When a forklift sets a pallet shuttle down between its rails, it may be 12 mm to one side. This part sits below a guide roller and leads it in.

Use the roller's axis and underside as datum. The roller is 50 across and turns on a ball bearing, 12 x 28, flush with its underside; only the inner ring stands still. The rail's inner edge is nominally 29 from the axis, or 26 at the widest gauge setting. The roller's pin is a 12 mm shoulder screw, put in from below, with a head 18 across and 9 high that must not stick out. There are 13 mm between the roller and the shuttle's belly plane.

Allow for 0.6 kN from the rail's edge. 1,200 a year, dry use.

At the widest gauge and 12 mm aside, the rail's edge lies 26 - 12 = 14 mm from the axis. The tip must be smaller than that, so it has a radius of 13 mm. From there the cone rises at 45 degrees to a rim of 48 mm, 1 mm inside the roller's face, so the roller and not the cone touches the rail in travel.

The whole piece is 12.5 mm high, within the 13 available. A pocket 19 mm wide and 9 deep hides the screw's head. It leaves 3.5 mm of wall at the tip and 3.5 mm of floor under the head.

On top, a boss 16 mm across and 1 mm high bears on the bearing's inner ring only. The cone is therefore clamped still while the roller turns freely above it.

It is round all over, so I turn it from free-cutting steel bar, tip outward.

The model, in FreeCAD:

```python
"""Guide cone. It stands still under the roller, and hides the head of its pin. Here z = 0 is its tip, and the roller's underside is at z = 12.5."""

import FreeCAD as App
import Part
from FreeCAD import Vector

ROLLER_BEARING = dict(d=12, D=28, B=8)  # 6001-2RS
SHOULDER_SCREW = dict(length=45, head=18, head_h=9, thread=16)  # ISO 7379, 12 with M10
GUIDE_ROLLER_Z = 13
GUIDE_CONE = dict(z=0.5, tip=26, rim=48)  # leads the shuttle between the rails from 15 aside at the nominal gauge, from 12 at the widest


def profile(*corners):
    """Half section of a turned piece from corners (diameter, z) or (diameter, z, chamfer)."""
    spots, points = [Vector(c[0] / 2, 0, c[1]) for c in corners], []
    for k, corner in enumerate(corners):
        beside = (spots[k - 1], spots[(k + 1) % len(spots)])
        points += [spots[k] + (p - spots[k]).normalize() * corner[2] for p in beside] if len(corner) > 2 else [spots[k]]
    return Part.Face(Part.makePolygon(points + points[:1]))


c, bore_d, pocket = GUIDE_CONE, ROLLER_BEARING["d"] + 0.2, SHOULDER_SCREW["head"] + 1
top, slope = GUIDE_ROLLER_Z - c["z"], (c["rim"] - c["tip"]) / 2
section = profile((pocket, 0, 0.3), (c["tip"], 0), (c["rim"], slope), (c["rim"], top - 1), (16, top - 1), (16, top),
                  (bore_d, top), (bore_d, SHOULDER_SCREW["head_h"], 0.3), (pocket, SHOULDER_SCREW["head_h"]))
cone = section.revolve(Vector(0, 0, 0), Vector(0, 0, 1), 360)

result = cone
Part.show(result)
```
